Two folding propeller blades must be carried on a motor's bell. Heights are from the bell's top, in mm.

- Bell: four M4 threads at ±8 by ±11 round a 12 shaft that stands up 5. At 30 radius the bell lies 4.8 lower.
- Blades: pivots 30 either side of the shaft, on the line of the ±11 spacing. Roots are 11 thick and 26 wide, and turn on 12 sleeves 13.7 long, each clamped by an M6 screw with a 7 high nut below.
- A 3 mm aluminium plate lies over the sleeves with its underside at 23.7; the M4 screws hold it too.
- Blades fold 90 degrees both ways and must stop there.
- At 4,400 rpm each blade pulls outward with 4.3 kN. Thrust is 270 N, torque 10 N m.
- Spray and dust. 12,000 a year.

The blades' 4.3 kN pulls oppose each other, so the shortest path is straight across. A flat arm 30 mm wide and 4.5 mm thick joins both pivots. With the plate taking half, the 106 mm² beside a screw hole see about 20 MPa of tension, against A380's yield near 160; bending is to be tested.

The arm's underside is 5.5 mm above the bell. At the pivots that leaves 10.3 mm for the 7 mm nuts and the screws' ends.

A central post, 28 x 34 mm, rests on the bell and rises to the plate, so the four M4 screws clamp bell, hub and plate solid. Its ends are 17 mm from the shaft, where a folded blade's 13 mm half width rests, so it is also the stop. The shaft centres it from below.

Die-casting gives all this at 12,000 a year, with pockets in the post to save mass. Only the blade holes are drilled, to 6.1 mm.

CAD program (FreeCAD, mm):

```python
"""Hub. The shaft is the z axis, and the bell's top, from which the brief counts heights, is z = 92."""

import FreeCAD as App
import Part
from FreeCAD import Vector
from math import cos, radians, sin, tan

DIE_DRAFT = 1.5
BELL_TOP = 92
SHAFT_D = 12
HUB_FACE = 102
BLADE_ROOT = 11
WASHER_T = 1
WAVE_GAP = 0.7
HUB_PLATE_Z = HUB_FACE + BLADE_ROOT + 2 * WASHER_T + WAVE_GAP
HUB_SCREWS = [(x, y) for x in (-8, 8) for y in (-11, 11)]
BLADE_PIVOT = 30
SHANK_HALF = 13
BLADE_SCREW = 6
Z = Vector(0, 0, 1)


def slope(angle):
    return tan(radians(angle))


def oblong(half_x, half_y, radius, z):
    """A rectangle about the shaft, its corners rounded."""
    x, y = half_x - radius, half_y - radius
    arcs = []
    for cx, cy, start in ((x, -y, -90), (x, y, 0), (-x, y, 90), (-x, -y, 180)):
        arcs.append([Vector(cx + radius * cos(radians(a)), cy + radius * sin(radians(a)), z)
                     for a in (start, start + 45, start + 90)])
    edges = []
    for arc, following in zip(arcs, arcs[1:] + arcs[:1]):
        edges.append(Part.Arc(*arc).toShape())
        edges.append(Part.makeLine(arc[2], following[0]))
    return Part.Wire(edges)


def bar(a, b, width, z):
    """A round-ended strip from a to b."""
    a, b = Vector(a[0], a[1], z), Vector(b[0], b[1], z)
    along = (b - a).normalize() * (width / 2)
    side = Z.cross(along)
    return Part.Wire([Part.makeLine(a - side, b - side),
                      Part.Arc(b - side, b + along, b + side).toShape(),
                      Part.makeLine(b + side, a + side),
                      Part.Arc(a + side, a - along, a - side).toShape()])


def drafted_bar(a, b, width, height, draft):
    """A strip raised from the hub's base; it narrows as it goes, with a negative draft it widens."""
    end_width = width - 2 * height * slope(draft)
    return Part.makeLoft([bar(a, b, width, HUB_BASE), bar(a, b, end_width, HUB_BASE + height)], True, True)


def drafted_oblong(half_x, half_y, radius, height, draft):
    """A rounded block that narrows as it goes up or down from the hub's base."""
    inset = abs(height) * slope(draft)
    return Part.makeLoft([oblong(half_x, half_y, radius, HUB_BASE),
                          oblong(half_x - inset, half_y - inset, radius - inset, HUB_BASE + height)], True, True)


def peg(d, at, way, length, draft):
    """A round peg from a point; it narrows as it goes, with a negative draft it widens."""
    return Part.makeCone(d / 2, d / 2 - length * slope(draft), length, Vector(*at), way)


HUB_BASE = HUB_FACE - 4.5
POST_HALF = BLADE_PIVOT - SHANK_HALF


def hub_casting():
    """The blades lie on its arms, along y, and fold against its post."""
    arms = drafted_bar((0, -BLADE_PIVOT), (0, BLADE_PIVOT), 30, HUB_FACE - HUB_BASE, 3)
    post = [drafted_oblong(14, POST_HALF, 3, h, DIE_DRAFT) for h in (HUB_PLATE_Z - HUB_BASE, BELL_TOP - HUB_BASE)]
    casting = arms.multiFuse(post).removeSplitter()

    casting = casting.cut(drafted_bar((-4.5, 0), (4.5, 0), 12.1, 20, -2))
    casting = casting.cut(drafted_bar((0, -11), (0, 11), 6, 20, -2))
    casting = casting.cut(peg(SHAFT_D + 0.1, (0, 0, HUB_BASE), -Z, HUB_BASE - BELL_TOP, -2))
    for x, y in HUB_SCREWS:
        for up in (1, -1):
            casting = casting.cut(peg(4.3, (x, y, HUB_BASE), Z * up, 20, -2))
    return casting.removeSplitter()


def make_hub():
    hub = hub_casting()
    for y in (BLADE_PIVOT, -BLADE_PIVOT):
        hub = hub.cut(Part.makeCylinder(BLADE_SCREW / 2 + 0.05, 20, Vector(0, y, HUB_FACE - 10)))
    return hub.removeSplitter()


result = make_hub()
Part.show(result)
```
